We need a cover for the long rear bays of a machine cabinet. Fitters take it off a few times a year to reach pumps and hoses. The bay lies between two upright 50 mm square tubes, 1,035 mm from centre to centre, and between two rails 607 mm apart. The lower rail is 50 mm high and the upper 40. All their outer faces lie in one plane. The next panel starts at the centre line of the shared upright, and it needs its own fixing there. Nothing loads the cover but a knock or a knee. It stands indoors, with dust and splashes of resin. One person must be able to lift it. We build 120 a year.

The frame backs this cover on all four sides, so it needs no folds for stiffness. A flat laser-cut sheet of DC01, 1.21 mm thick and painted, is enough. It weighs 1.033 x 0.647 x 1.21 x 7.85 = 6.3 kg, which one person can handle.

The width is 1,033 mm. Each edge ends 1 mm short of the upright's centre line, which leaves a 2 mm gap to the next panel and a lap of 24 mm on the tube. The height of 647 mm laps each rail by 20 mm.

Four 5.5 mm holes take M5 screws into threaded inserts in the uprights. They lie 12 mm to this panel's side of the upright's centre line, so the neighbour can use the other side. Corners are rounded to 3 mm for the hands that lift it.

The part in build123d (millimetres):

```python
"""Wide rear panel."""

from build123d import *

def grid(us, vs):
    return [(u, v) for u in us for v in vs]


def pair(half, middle=0):
    return (middle - half, middle + half)


THIN = 1.21
CLEAR = {3: 3.4, 4: 4.5, 5: 5.5, 6: 6.6, 8: 9, 10: 11}
CAB_BOTTOM = 90
CAB_TOP = 787
TUBE = 50
TOP_RAIL_H = 40
POST_X = (25, 1060, 1730, 2765)
POST_H = CAB_TOP - TOP_RAIL_H - CAB_BOTTOM - TUBE
POST_HOLE, POST_HOLE_Z = 12, 240
BAYS = [((a + b) / 2, b - a - TUBE) for a, b in zip(POST_X, POST_X[1:])]  # middle, clear width
AIM = {"+z": Rot(0, 0, 0), "-z": Rot(180, 0, 0), "+x": Rot(0, 90, 0), "-x": Rot(0, -90, 0), "+y": Rot(-90, 0, 0), "-y": Rot(90, 0, 0)}
CUT, MIDDLE = Mode.SUBTRACT, [(0, 0)]


def point(axis, level, at):
    place = list(at)
    place.insert("xyz".index(axis[-1]), level)
    return tuple(place)


def rod(d, span, axis="z", at=MIDDLE, mode=Mode.ADD):
    with Locations(*[Pos(point(axis, sum(span) / 2, p)) * AIM["+" + axis] for p in at]):
        Cylinder(d / 2, abs(span[1] - span[0]), mode=mode)


def bore(d, span, axis="z", at=MIDDLE):
    rod(d, span, axis, at, CUT)


def outline(corners):
    """A sketch through corners (u, v), or (u, v, radius) where they are rounded."""
    with BuildSketch() as sketch:
        with BuildLine():
            Polyline(*[c[:2] for c in corners], close=True)
        make_face()
        for u, v, radius in (c for c in corners if len(c) > 2 and c[2]):
            fillet(sketch.vertices().sort_by_distance((u, v, 0))[0], radius)
    return sketch.sketch


def oblong(u, v, radius=0):
    return [(u[0], v[0], radius), (u[1], v[0], radius), (u[1], v[1], radius), (u[0], v[1], radius)]


def prism(section, span, axis="z", mode=Mode.ADD):
    low, high = sorted(span)
    plane = {"x": Plane.YZ.offset(low), "y": Plane.XZ.offset(-low), "z": Plane.XY.offset(low)}[axis]
    sketch = outline(section) if isinstance(section, list) else section
    extrude(plane * sketch, high - low, dir=point(axis, 1, (0, 0)), mode=mode)


bay = BAYS[0][1]

half = (bay + TUBE) / 2
with BuildPart() as panel:
    prism(oblong(pair(half - 1), pair(POST_H / 2 + 20), 3), (0, THIN), "y")
    bore(CLEAR[5], (0, THIN), "y", grid(pair(half - POST_HOLE), pair(POST_HOLE_Z)))

result = panel.part
```
